The lower end of a hydraulic ankle damper needs a closure that also guides its rod. Zero is the barrel's end face; plus points into the barrel.

Barrel: M32 x 1 thread over the first 7 mm, then a 30 mm bore, smooth from +9.9. Seal it with a 27.5 x 1.5 O-ring. Rod: 12 mm, with these bought parts from the oil outward: step seal 17 x 2.2, guide bush 14 x 10, press-in wiper 18 x 3. The piston must land on the closure at +13.5. Its hub, 18 across, reaches 6.5 mm further out.

Outside, the damper passes through a saddle 22 mm wide in the foot, so whatever lies beyond -2 must clear that. The oil reaches 207 bar. The outer end meets water and grit. The closure has to come off for new seals. Quantity: 800 a year.

At 207 bar the oil pushes on the gland with 20.7 × 594 mm² = 12.3 kN, which the M32 thread carries over about 5.5 mm, beyond its undercut. I turn it from 7075-T6 and anodise it.

The O-ring groove lies at +10.3, on the oil's side of the thread, so the thread stays dry. A spigot of 29.96 mm centres the gland in the bore. Its face at +13.5 is the piston's stop, and a well 20 mm across and 8 deep swallows the hub.

From the well's floor the rod's seats follow outward over 18 mm: seal, guide bush, wiper. They are bored on one axis. The part outside is a nose only 21 mm across, which clears the saddle by 0.5 mm a side and leaves 1.5 mm round the wiper.

A flange 34 mm across and 2 thick stops on the barrel. Two 3 mm holes, 26 mm apart, take a pin spanner for service. Until then low-strength thread lock keeps the gland from turning: half a turn back would bring the O-ring to the edge of the smooth bore. On anodised threads the lock needs an activator to set properly.

The model, in CadQuery:

```python
"""Gland. The barrel's end face, the brief's zero, lies at z = 43; +z points into the barrel."""

import cadquery as cq

BORE = 30
ROD_BORE = 12.2
LOWER_FLOOR = 56.5
CYLINDER_S = 43
GLAND_THREAD = 32
GLAND_THREAD_L = 7
GLAND_FLANGE_D, GLAND_FLANGE_H, GLAND_GROOVE, GLAND_WELL_D, GLAND_WELL = 34, 2, (27.7, 53.3, 2), 20, 48.5  # grooves: root diameter, start, width
NOSE_D, SPANNER_HOLES = 21, (13, 3, 3)  # radius, diameter, depth
ROD_SEAL, GUIDE, WIPER, GLAND_L = (17, 1.5, 2.2), (14, 5, 10), (18, 15, 3), 18


def turned(points):
    """A round piece about the z axis, from the (diameter, z) points of half its section."""
    return cq.Workplane("XZ").polyline([(d / 2, z) for d, z in points]).close().revolve(360, (0, 0, 0), (0, 1, 0))


def bore(d, z0, z1):
    return cq.Workplane("XY", origin=(0, 0, min(z0, z1))).circle(d / 2).extrude(abs(z1 - z0))


def groove(root, start, width, other=60):
    """A groove from its root out to, or in to, the other diameter."""
    return turned([(root, start), (other, start), (other, start + width), (root, start + width)])


def rod_passage(floor, way):
    """The seats of rod seal, guide bush and wiper, which follow each other up (1) or down (-1] from the floor."""
    passage = bore(ROD_BORE, floor, floor + way * GLAND_L)
    for d, start, length in (ROD_SEAL, GUIDE, WIPER):
        passage = passage.union(bore(d, floor + way * start, floor + way * (start + length)))
    return passage


# Its O-ring lies on the oil's side of the thread.
nose, flange, thread, spigot = GLAND_WELL - GLAND_L, CYLINDER_S - GLAND_FLANGE_H, CYLINDER_S + GLAND_THREAD_L, BORE - 0.04
gland = (
    turned([(0, nose), (NOSE_D - 1.4, nose), (NOSE_D, nose + 0.7), (NOSE_D, flange), (GLAND_FLANGE_D - 3, flange), (GLAND_FLANGE_D, flange + 1.5),
            (GLAND_FLANGE_D, CYLINDER_S), (GLAND_THREAD, CYLINDER_S), (GLAND_THREAD, thread), (spigot, thread + 1), (spigot, LOWER_FLOOR - 0.4),
            (spigot - 0.8, LOWER_FLOOR), (GLAND_WELL_D, LOWER_FLOOR), (GLAND_WELL_D, GLAND_WELL), (0, GLAND_WELL)])
    .cut(groove(GLAND_THREAD - 1.3, CYLINDER_S, 1.5))
    .cut(groove(*GLAND_GROOVE))
    .cut(rod_passage(GLAND_WELL, -1))
)
radius, d, depth = SPANNER_HOLES
spanner_hole = turned([(0, 0), (d, 0), (d, depth), (0, depth + 0.3 * d)])
for side in (-1, 1):
    gland = gland.cut(spanner_hole.translate((0, side * radius, flange)))

result = gland
```
